Two lids a year close the lower end of a robot's dry stem in 1 m of water, carry 200 g of ballast and hold the charging socket. From the stem's axis and lower edge, the stem is 60 mm outside and 56 mm inside, with its bore widened to 56.7 mm over the first 5.2 mm, countersunk M2 holes 3.8 mm up at 90° and 270°, and a notch 3.3 × 3.65 mm at 60°. A ballast cup of 40 mm diameter comes up from below on an M4 screw whose tip ends 21.6 mm below the edge; the weights inside it, with their nut, end 28.1 mm below. The sealed M5 socket faces down at radius 25 mm and azimuth 120°, and a soft fringe at radius 30.5 mm needs backing from 10 to 16 mm below the edge.

Sealing, ballast, socket and fringe meet in one part, which suits resin printing.

- A spigot 10 mm high carries a 53.5 × 1.5 mm O-ring, 7.5 mm up. The 1.2 mm gap squeezes it 20 %. The M2 screws sit below the ring, outside the seal, in inserts in blind bosses.
- A lug 3.5 mm high finds the notch just before the ring reaches the narrower bore, so the lid need not be turned against the ring's grip.
- The floor is 1.6 mm thick. At 10 kPa it sees 0.75 × 0.01 × 25.6² / 1.6² = 1.9 MPa.
- A hollow post ends 27.7 mm below the edge, just above the weights' nut. A side slot takes an M4 nut within the screw's reach.
- A shallow collar centres the cup.
- The skirt goes 16 mm down to back the fringe. It would trap about 18 ml of air, which cancels ballast, so three vents of 5 × 3 mm open right under the floor.
- A boss holds the charging socket, with a way for its wires into the dry side.

The part in build123d (millimetres):

```python
"""Lid, as it stands in the robot: Z is the stem's axis, and the stem's lower edge lies at z = 74."""

import math
from build123d import *

SKIN = 0.5  # the fringe's inner face stands this far outside the stem
STEM_D = 60
STEM_H = 70
WALL = 2
BASE_Z = 144  # top of the stem
STEM_Z = BASE_Z - STEM_H
STEM_R, STEM_IN = STEM_D / 2, STEM_D / 2 - WALL
LID_SKIRT, LID_SPIGOT, LID_FLOOR = 16, 10, 1.6
LID_SCREW_Z = 3.8
LID_RING_Z = 7.5
LID_SCREWS, LID_RELIEF = (90, 270), 0.35  # where the fringe is open; the relief lets the O-ring pass their holes
LID_SCREW_L = 5
LID_CLEAR = 2.2
INSERT_D = 3
INSERT_L = 3
LID_KEY, LID_KEY_W, LID_KEY_H = 60, 3, 3.5  # the lid's lug finds its notch before the O-ring grips
CHARGE_AZIMUTH, CHARGE_R, CHARGE_Z, CHARGE_D, CHARGE_WAY = 120, 25, 60, 5, 4  # sealed M5 socket under the lid, where the fringe is open
GLAND = 1.2
CUP_D, CUP_H, CUP_WALL = 40, 55, 1.5  # it carries the weights low inside the fringe
VENTS = (90, 210, 330)
VENT_W = 5
VENT_H = 3
WEIGHT_T = 5
WEIGHTS = 5
WEIGHT_NUT = 2  # clamps any number of weights in the cup, which is then screwed to the lid by hand
POST_D, POST_NUT = 11.2, 2  # bonded nut above the end of the lid's post
FIT = 0.1  # radial play of the spigot in the stem's bore
FRINGE_R = STEM_R + SKIN
HEM_TOP = 63
PIN_FIT = 0.1
PIN_CHAMFER = 0.3
UP = (Align.CENTER, Align.CENTER, Align.MIN)
DOWN = (Align.CENTER, Align.CENTER, Align.MAX)
OUTWARD = (Align.MIN, Align.CENTER, Align.MIN)


def sin(angle):
    return math.sin(math.radians(angle))


def cos(angle):
    return math.cos(math.radians(angle))


def polar(r, azimuth, z=0, across=0):
    return (r * cos(azimuth) - across * sin(azimuth), r * sin(azimuth) + across * cos(azimuth), z)


def turned(points):
    """A half section (r, z) revolved about Z."""
    with BuildPart() as part:
        with BuildSketch(Plane.XZ):
            with BuildLine():
                Polyline(points, close=True)
            make_face()
        revolve(axis=Axis.Z)
    return part.part


def lead_in(d, z, way, size=0.4):
    """The cone that chamfers the mouth of a bore d at height z; way is the side on which the bore lies."""
    return turned([(0, z), (d / 2 + size, z), (d / 2 - 0.1, z + way * (size + 0.1)), (0, z + way * (size + 0.1))])


CHARGE_PLACE = Rot(0, 0, CHARGE_AZIMUTH) * Pos(CHARGE_R, 0, CHARGE_Z)
SPIGOT_IN = STEM_IN - GLAND - 1.2


def lid_key(play=0):
    """The lid's lug as seen from outside; with play, its flared notch."""
    half, top, flare = LID_KEY_W / 2 + play, STEM_Z + LID_KEY_H + play, 6 * play
    with BuildSketch(Plane.YZ.rotated((0, 0, LID_KEY)).offset(STEM_IN - 0.5)) as outline:
        Polygon((-half - flare, STEM_Z), (half + flare, STEM_Z), (half + flare / 6, STEM_Z + 1.2), (half, top - 1), (half - 0.7, top), (0.7 - half, top), (-half, top - 1), (-half - flare / 6, STEM_Z + 1.2), align=None)
    return outline.sketch


def lid_screw_places():
    return [Rot(0, 0, a) * Pos(STEM_R, 0, STEM_Z + LID_SCREW_Z) * Rot(0, 90, 0) for a in LID_SCREWS]


CUP_TOP = STEM_Z - LID_FLOOR
WEIGHTS_TOP = CUP_TOP - CUP_H + CUP_WALL + WEIGHTS * WEIGHT_T
POST_Z = WEIGHTS_TOP + WEIGHT_NUT + 0.4
INSERT_SUNK = STEM_R - STEM_IN - 0.1  # from the stem's outside

spigot, root, top, groove = STEM_IN - FIT, STEM_IN - GLAND, STEM_Z + LID_SPIGOT, STEM_Z + LID_RING_Z
lug, post = lid_key(), POST_D / 2
with BuildPart() as lid:
    add(turned([(0, STEM_Z), (SPIGOT_IN, STEM_Z), (SPIGOT_IN, top), (spigot - 0.5, top), (spigot, top - 0.8), (spigot, groove + 1), (root, groove + 1), (root, groove - 1), (spigot, groove - 1),
                (spigot, groove - 1.6), (spigot + LID_RELIEF, groove - 2.6), (spigot + LID_RELIEF, STEM_Z), (STEM_R, STEM_Z), (STEM_R, HEM_TOP + 2), (FRINGE_R, HEM_TOP + 1), (FRINGE_R, STEM_Z - LID_SKIRT), (STEM_R - 0.6, STEM_Z - LID_SKIRT), (STEM_R - 1.4, CUP_TOP), (0, CUP_TOP)]))
    extrude(lug, WALL + 0.4, dir=polar(1, LID_KEY))
    add(turned([(CUP_D / 2 + 0.1, CUP_TOP), (CUP_D / 2 + 0.1, CUP_TOP - 4.5), (CUP_D / 2 + 0.6, CUP_TOP - 5), (CUP_D / 2 + 1.6, CUP_TOP - 5), (CUP_D / 2 + 1.6, CUP_TOP)]))  # socket of the cup
    with Locations(*[Rot(0, 0, a) * Pos(post, 0, CUP_TOP - VENT_H) for a in VENTS]):
        Box(STEM_R, VENT_W, VENT_H, align=OUTWARD, mode=Mode.SUBTRACT)
    # post that carries the cup, with a slot for its nut
    add(turned([(2.25, POST_Z + 0.4), (2.65, POST_Z), (post - 0.4, POST_Z), (post, POST_Z + 0.4), (post, CUP_TOP), (0, CUP_TOP), (0, CUP_TOP - 2), (2.25, CUP_TOP - 2)]))
    with BuildSketch(Plane.XY.offset(POST_Z + POST_NUT)):
        RegularPolygon(3.6, 6, major_radius=False)
        Rectangle(7, 7.2, align=(Align.MIN, Align.CENTER))
    extrude(amount=3.4, mode=Mode.SUBTRACT)
    # blind bosses for the two inserts
    with Locations(*[polar(SPIGOT_IN - 0.9, a, STEM_Z) for a in LID_SCREWS]):
        Box(7, 3.6, LID_SCREW_Z + 3, align=UP)
    with Locations(*lid_screw_places()):
        Cylinder((INSERT_D + PIN_FIT) / 2, INSERT_SUNK + INSERT_L, align=DOWN, mode=Mode.SUBTRACT)
        Cylinder(LID_CLEAR / 2, LID_SCREW_L + 0.9, align=DOWN, mode=Mode.SUBTRACT)
    # boss of the charging socket, and the way for its wires inside the spigot
    with Locations(CHARGE_PLACE):
        Cylinder(CHARGE_D / 2 + 2.1, CUP_TOP - CHARGE_Z, align=UP)
        Cylinder((CHARGE_D + PIN_FIT) / 2, CUP_TOP - CHARGE_Z - 1, align=UP, mode=Mode.SUBTRACT)
        with Locations((SPIGOT_IN - CHARGE_R - CHARGE_WAY / 2 - 0.1, 0, STEM_Z - CHARGE_Z)):
            Cylinder(CHARGE_WAY / 2, 5, align=DOWN, mode=Mode.SUBTRACT)
    add(CHARGE_PLACE * lead_in(CHARGE_D + PIN_FIT, 0, 1, PIN_CHAMFER), mode=Mode.SUBTRACT)

result = lid.part
```
